- Shows the status lights inside a small metal connection box, and closes their hole against dust and, for IP40, against anything solid of 1 mm or more.
- The hole is 2.5 mm across, through a wall 1.5 mm thick. Datum: the wall's outer face.
- The lights are on a circuit board whose face is 4.5 mm behind the datum; leave them about 2 mm.
- Several colours sit beside each other and should read as one spot from any side.
- It goes in from inside the box and must not come out if picked at from outside.
- Indoor machines, occasional wiping with cleaner. 1,500 a year.

Several small lights have to look like one, so the window is moulded in a diffusing polycarbonate, not a clear one. It is a simple round shape that needs only a small two-part tool, parted at the flange's shoulder. The gate is on the flange's rim, where its mark stays hidden.

The shank is 2.35 mm across and 1.5 mm long. It slips into the 2.5 mm hole and ends flush with the outer face, so there is no edge to catch.

Behind the wall a flange, 4.5 mm across and 1 mm thick, stops it being drawn outward and gives a ring of area for adhesive, which also seals the hole. The inner end is 2.5 mm behind the datum, which leaves 2 mm for the lights.

The part in OpenSCAD (millimetres):

```openscad
// Light window.

$fn = 96;

eps = 0.01;

BOX_H = 15.5;
BOX_DEPTH = 11;
BOX_RELIEF_DEPTH = 3;
WINDOW_D = 2.5;
WINDOW_PLAY = 0.15;
WINDOW_FLANGE = 4.5;
WINDOW_FLANGE_T = 1;
WINDOW_L = BOX_H - BOX_DEPTH - BOX_RELIEF_DEPTH;

module window() {
    translate([0, 0, -WINDOW_L - WINDOW_FLANGE_T])
        cylinder(d = WINDOW_FLANGE, h = WINDOW_FLANGE_T);
    translate([0, 0, -WINDOW_L - eps])
        cylinder(d = WINDOW_D - WINDOW_PLAY, h = WINDOW_L + eps);
}

window();
```
